Spray must not creep in where a drone's leg bracket meets the tank, because the arm tube there leads to the electronics. Design the seal between the two faces.

Both faces are flat. Origin is the tube's axis, y up. The tube is 28 mm in diameter, and the hole behind it in the tank's face 31.4 mm at its mouth. Three M5 screws sit at (±20, 12) and (0, -27). Each goes into an insert, set hot in the tank's HDPE, whose head, 8.4 mm across, stands 1.2 mm above the tank's face. The metal bracket bears on these heads, so that is the gap to be filled. The bracket's edge runs 7.5 mm outside a line through the screws' centres, (0, 15.5) and (±15.5, -9.8).

It sees farm chemicals, sun and washing, but no pressure. Two per drone, 400 a year.

The insert heads fix the gap at 1.2 mm once the screws have drawn the bracket on to them, so thickness alone sets the squeeze. Sheet of 1.5 mm is pressed by 0.3 mm, or 20%: enough to seal, but far too stiff if the rubber is solid. Solid rubber can only give way sideways, and in a strip about 8 mm wide that takes some 5 MPa. Over the 1310 mm² that lie outside the tank's hole this is 6.6 kN, or 2.2 kN on each insert, which would pull it out of the HDPE. So the gasket is cut from closed-cell EPDM sponge, 2 mm thick. Sponge pressed by 0.8 mm, or 40%, seals against spray at about 0.1 MPa, which is only some 45 N on each insert. EPDM stands sun and water, and a flat shape is simply cut from sheet.

The outline follows the bracket's edge, which gives the widest seal that doesn't stick out. The centre hole is 29 mm, 0.5 mm clear of the tube all round. The screw holes are 8.9 mm, so the rubber lies round the insert heads and not on them; on top of them it would tilt the bracket. The narrowest strip, outside a screw hole, is still 3 mm wide.

The model, in build123d:

```python
"""Bracket gasket."""

from build123d import *

ARM_D = 28
INSERT_HEAD = 8.4
GASKET_T = 2  # closed-cell EPDM sponge, which the bracket presses to 1.2
FLANGE_CORNER = 7.5
BRACKET_SCREWS = [(20, 12), (-20, 12), (0, -27)]
BRACKET_ROUND = 23


def rounded_outline(corners, radius):
    """The outline that runs at `radius` round these corners."""
    with BuildSketch() as s:
        Polygon(*corners, align=None)
        offset(amount=radius)
    return s.sketch


def bracket_outline(less=0.0):
    right, left, bottom = BRACKET_SCREWS
    inner = BRACKET_ROUND - FLANGE_CORNER
    return rounded_outline([right, (0, inner), left, (-inner, -inner / 2 - 2), bottom, (inner, -inner / 2 - 2)], FLANGE_CORNER - less)


def gasket_outline(outline, screws):
    with BuildSketch() as s:
        add(outline)
        Circle(ARM_D / 2 + 0.5, mode=Mode.SUBTRACT)
        with Locations(*screws):
            Circle(INSERT_HEAD / 2 + 0.25, mode=Mode.SUBTRACT)
    return s.sketch


with BuildPart() as p:
    extrude(gasket_outline(bracket_outline(), BRACKET_SCREWS), GASKET_T, dir=(0, 0, 1))

result = p.part
```
